- Job: one of two side members under the deck of a wooden toy car. Each carries one side of both axles, which turn in it.
- Datum: the rail's mid length, at the height of the axles.
- Deck: 148 x 38 mm, its underside 6.5 mm above the datum. The rail's outer face must lie flush with the deck's side, as spacers and a gear's hub run against it.
- Pegs: 2 x 8 mm, 38 mm either side of the middle, 3.2 mm of each in the deck.
- Axles: 3.175 mm steel rods, 55 mm either side of the middle. Their ridged ends, 3.23 mm across, must pass through.
- Straight running: an axle may skew by no more than 0.004 across the 38 mm chassis.
- Load: up to 59 N upward from the front axle.
- Keep within 10 mm below the axles for floor clearance.
- Dry rooms. 20,000 a year, left and right together.

The skew limit sets the holes: 0.004 x 38 mm allows 0.15 mm of play. A 3.3 mm hole gives 0.125 on the rod and still passes the 3.23 mm ridges. The loads in use are light, so the steel turns directly in the pine without a bush.

I cut the rail from planed strip, 14 x 5 mm and 148 long. On edge it leaves 4.85 mm of wood above each axle hole and 5.85 below, and its underside is 7.5 mm below the axle. At 59 N the hole sees 59/(3.175 x 4.6) = 4 MPa, about where pine begins to dent, so that needs a test.

The peg holes are 2.1 mm wide and 5.2 deep, 0.4 more than the peg needs, which leaves room for glue. Every hole is symmetrical about mid length, so one rail serves both sides and one jig drills them all. A small countersink on one face leads the axle in. Tumbling rounds the edges.

The part in CadQuery (millimetres):

```python
"""Rail. The axle holes lie at z = 0, grain along y; it fits either side."""

from math import radians, tan
import cadquery as cq

CHASSIS_L = 148  # equal overhangs
RAIL_H, RAIL_T = 14, 5
WOOD_EDGE_R, WOOD_END_R = 1, 0.4
WHEELBASE, AXLE_DROP = 110, 6.5  # the axles lie this far under the deck
AXLE_HOLE_D = 3.3
LEAD_IN = 0.4  # chamfer at the mouth of a bore
DOWEL_PITCH = 76
DOWEL_HOLE_D = 2.1
DOWEL_IN_RAIL = 5.2


def drilled_hole(depth):
    """A blind dowel hole with its lead-in and drill point, mouth at z = 0, running up."""
    r = DOWEL_HOLE_D / 2
    return (
        cq.Workplane("XZ")
        .polyline([(0, 0), (r + LEAD_IN, 0), (r, LEAD_IN), (r, depth), (0, depth + r / tan(radians(59)))])
        .close()
        .revolve(360, (0, 0), (0, 1))
    )


hole = drilled_hole(DOWEL_IN_RAIL).rotate((0, 0, 0), (1, 0, 0), 180)
rail = (
    cq.Workplane("XY", origin=(0, 0, AXLE_DROP - RAIL_H / 2))
    .box(RAIL_T, CHASSIS_L, RAIL_H)
    .edges("|Y")
    .fillet(WOOD_EDGE_R)
    .faces("<Y or >Y")
    .edges()
    .fillet(WOOD_END_R)
    .copyWorkplane(cq.Workplane("YZ", origin=(RAIL_T / 2, 0, 0)))
    .rarray(WHEELBASE, 1, 2, 1)
    .cskHole(AXLE_HOLE_D, AXLE_HOLE_D + 2 * LEAD_IN, 90)
)
for y in (-DOWEL_PITCH / 2, DOWEL_PITCH / 2):
    rail = rail.cut(hole.translate((0, y, AXLE_DROP)))

result = rail
```
